The upper bay of a delivery robot needs a barrier at its mouth, so that goods cannot slide forward into a door that runs 4 mm in front of it.

Datum is the front edge of the bay's floor. The bay is moulded ABS, 320 mm wide, with 20 mm radii where floor meets sides. A lift-out tray, 276 mm wide, begins 16.5 mm behind the edge and must be stopped too. When the bay is open, the top edge of its own door stands 50 mm above the floor; the guest reaches over it, and the barrier must not get in his way.

Goods weigh up to 10 kg. Braking on a ramp they press forward with about 22 N, at worst along the barrier's top. It gets wiped with wet cloths. 1,500 a year.

The door already hides the lowest 50 mm of the opening, so the barrier can be 45 mm high and cost the guest nothing. An ABS angle does it, sawn to length: 15 mm foot, 45 mm leg, 2.5 mm thick. ABS bonds to the bay's own ABS, so there are no screw holes for spills to get into.

It is 276 mm long, which fits the 280 mm of flat floor between the corner radii. The foot points forward and the leg stands at its inner end. Set half a millimetre behind the edge, the leg's back comes 1 mm short of the tray, and its face leaves over 10 mm for bending before it reaches the mouth.

With 22 N along the top edge the leg sees about 3 MPa and bends some 0.7 mm. The foot gives 276 x 15 mm of bond.

The part in CadQuery (millimetres):

```python
"""Upper lip."""

import cadquery as cq

LIP_FOOT, LIP_T, LIP_H, LIP_L = 15, 2.5, (15, 45), 276  # lower and upper; the open upper door hides the high one


def lip_section(k):
    return [(0, 0), (LIP_FOOT, 0), (LIP_FOOT, LIP_H[k]), (LIP_FOOT - LIP_T, LIP_H[k]), (LIP_FOOT - LIP_T, LIP_T), (0, LIP_T)]


k = 1

result = cq.Workplane("YZ").polyline(lip_section(k)).close().extrude(LIP_L / 2, both=True)
```
